200 robot arms a year need an elbow: the hollow corner between the elbow joint's output and the forearm.

Measure from the joint's axis and from the elbow's open face toward the joint.

- The joint's spigot, Ø99.95 × 12 with ten radial M4 threads, enters that face. The threads lie 5.75 deep, every 36°, the first 18° from a Ø4 key pin that points along the forearm. An elastic band, 11.5 wide, covers the screws on a Ø110 seat.
- The forearm's tube is Ø76, its end bored to Ø72 over 37. It lies square to the joint's axis, 58.5 from the open face, and starts 125 from the axis. A Ø4 cross hole sits 17.5 from its end, on the side away from the joint.

Power and signal leads turn the corner inside on a 30 mm radius. The load is 140 N·m steady and 215 N·m at peak. Every gram here also burdens the shoulder.

A hollow corner with a domed back can't be turned, and at 200 a year a die wouldn't pay. It is sand cast in A356 on an L-shaped core, then machined at collar and spigot only.

The walls are 4.5 to 5.5 mm, set by the casting more than by the load. At the root of the forearm's spigot, Ø71.8 outside and Ø64 inside, the peak gives 215,000 / 13,400 = 16 MPa.

The collar is Ø113 with a Ø100 bore, 12 deep. It has ten countersunk holes, a key slot toward the forearm and a recessed seat for the band. Behind it a dome, 106 high from the open face, leaves the leads room to turn.

The branch narrows from Ø85 to the tube's Ø76, and an 8 mm blend joins it to the dome, where a sharp corner would gather stress. Its spigot is 35 long, with 0.1 of adhesive all round, and is drilled for a cross pin.

CAD program (CadQuery, mm):

```python
"""Elbow."""

import math
import cadquery as cq

CLEAR = {2: 2.4, 2.5: 2.9, 3: 3.4, 4: 4.5, 5: 5.5, 6: 6.6, 8: 9, 10: 11}
SUNK_HEAD, SUNK_BELOW = 2.24, 0.3  # ISO 10642 head over d, and how far it lies under the face
PLAY = 0.05
BOND = 0.2
LEAD_IN = 0.5
CAST_STOCK = 2
GAP = 0.5  # between a housing and the link that it turns
BAND_SEAT = 1.5
SEAM_SCREWS = 10
SEAM_ANGLES = [360 / SEAM_SCREWS * (k + 0.5) for k in range(SEAM_SCREWS)]
ELBOW_OUT = dict(d=113, bore=100, depth=12, band=11.5, screw=4)
SIZE_25 = dict(front=72)
FOREARM_BACK = 131
FORE_TUBE_D, FORE_TUBE_WALL, BOND_L = 76, 2.5, 35
BORING_STOCK = 0.5
LINK_PIN = (4, 6)
ELBOW_AXIS, ELBOW_H, ELBOW_NECK, ELBOW_ROOT_D = FOREARM_BACK - SIZE_25["front"] - GAP, 106, 125, 85


def polar(r, angle):
    return (r * math.cos(math.radians(angle)), r * math.sin(math.radians(angle)))


def radial(angle, z):
    """A plane whose z points outward from the z axis."""
    return cq.Plane(origin=(0, 0, z), xDir=(0, 0, 1), normal=(*polar(1, angle), 0))


def spin(corners, plane):
    """Revolves corners (r, z) about the plane's z."""
    section = cq.Plane(origin=plane.origin, xDir=plane.xDir, normal=plane.yDir * -1)
    return cq.Workplane(section).polyline(corners).close().revolve(360, (0, 0, 0), (0, 1, 0))


def seat_d(collar):
    return collar["d"] - 2 * BAND_SEAT


def sink_d(screw):
    """A countersink's diameter on its face."""
    return SUNK_HEAD * screw + 2 * SUNK_BELOW


def seam_screw_holes(body, collar):
    """With the key's slot."""
    r, hole_r, sink_r = seat_d(collar) / 2, CLEAR[collar["screw"]] / 2, sink_d(collar["screw"]) / 2
    start = collar["bore"] / 2 - 1
    for angle in SEAM_ANGLES:
        body = body.cut(spin(
            [(0, start), (hole_r, start), (hole_r, r - sink_r + hole_r), (sink_r, r), (0, r)],
            radial(angle, collar["band"] / 2),
        ))
    key_slot = cq.Workplane("XY", origin=(start, 0, 0)).box(
        r - start, collar["screw"] + PLAY, key_slot_depth(collar), centered=(False, True, False)
    )
    return body.cut(key_slot)


def key_slot_depth(collar):
    return (collar["band"] + collar["screw"]) / 2 + 0.5


def collar_socket(body, collar):
    """Bore, band seat, key slot and screw holes of a collar."""
    r, depth = collar["bore"] / 2, collar["depth"]
    bore = spin([(0, 0), (r + LEAD_IN, 0), (r, LEAD_IN), (r, depth), (0, depth)], cq.Plane.named("XY"))
    seat = cq.Workplane("XY").circle(collar["d"] / 2 + 10).circle(seat_d(collar) / 2).extrude(collar["band"])
    return seam_screw_holes(body.cut(bore).cut(seat), collar)


FORE_TUBE_BORE = FORE_TUBE_D - 2 * (FORE_TUBE_WALL - BORING_STOCK)  # at its ends
LINK_PIN_REACH = 10

ELBOW_WALL, ELBOW_BLEND, ELBOW_THROAT = 4.5, 8, FORE_TUBE_BORE / 2 - 4
ELBOW_BRANCH = cq.Plane(origin=(0, 0, ELBOW_AXIS), xDir=(0, 0, -1), normal=(1, 0, 0))


def elbow_dome(r, z0, height):
    return (
        cq.Workplane("XZ")
        .moveTo(0, height)
        .ellipseArc(r, height - ELBOW_OUT["depth"] - 2, 90, 180)
        .lineTo(-r, z0)
        .lineTo(0, z0)
        .close()
        .revolve(360, (0, 0, 0), (0, 1, 0))
    )


def elbow_skin():
    end = ELBOW_NECK + BOND_L
    branch = spin(
        [(0, 0), (ELBOW_ROOT_D / 2, 0), (FORE_TUBE_D / 2, ELBOW_NECK), (FORE_TUBE_D / 2, end), (0, end)],
        ELBOW_BRANCH,
    )
    return (
        elbow_dome(ELBOW_OUT["d"] / 2, 0, ELBOW_H)
        .union(branch)
        .edges()
        .filter(lambda e: e.geomType() not in ("LINE", "CIRCLE") and e.Center().x > 0)
        .fillet(ELBOW_BLEND)
    )


def elbow_room():
    r, depth = ELBOW_OUT["bore"] / 2 - CAST_STOCK, ELBOW_OUT["depth"]
    throat, end = ELBOW_THROAT, ELBOW_NECK + BOND_L
    branch = spin(
        [
            (0, 0),
            (ELBOW_ROOT_D / 2 - ELBOW_WALL - 1, 0),
            (FORE_TUBE_D / 2 - ELBOW_WALL, ELBOW_NECK - 20),
            (throat, ELBOW_NECK - 4),
            (throat, end),
            (0, end),
        ],
        ELBOW_BRANCH,
    )
    return (
        elbow_dome(ELBOW_OUT["d"] / 2 - ELBOW_WALL, depth + 1, ELBOW_H - ELBOW_WALL)
        .cut(cq.Workplane("XY").circle(ELBOW_OUT["d"] / 2).circle(r).extrude(depth + 5))
        .union(cq.Workplane("XY").circle(r).extrude(depth + 2))
        .union(branch)
    )


bond, end = (FORE_TUBE_BORE - BOND) / 2, ELBOW_NECK + BOND_L
bond_seat = spin(
    [(bond, ELBOW_NECK), (FORE_TUBE_D, ELBOW_NECK), (FORE_TUBE_D, end), (bond - LEAD_IN, end), (bond, end - LEAD_IN)],
    ELBOW_BRANCH,
)
link_pin_hole = (
    cq.Workplane("XY", origin=(ELBOW_NECK + BOND_L / 2, 0, ELBOW_AXIS + FORE_TUBE_BORE / 2 - LINK_PIN_REACH))
    .circle(LINK_PIN[0] / 2)
    .extrude((FORE_TUBE_D - FORE_TUBE_BORE) / 2 + LINK_PIN_REACH)
)

elbow = elbow_skin().cut(elbow_room()).cut(bond_seat)
elbow = collar_socket(elbow, ELBOW_OUT)
elbow = elbow.cut(link_pin_hole)

result = elbow
```
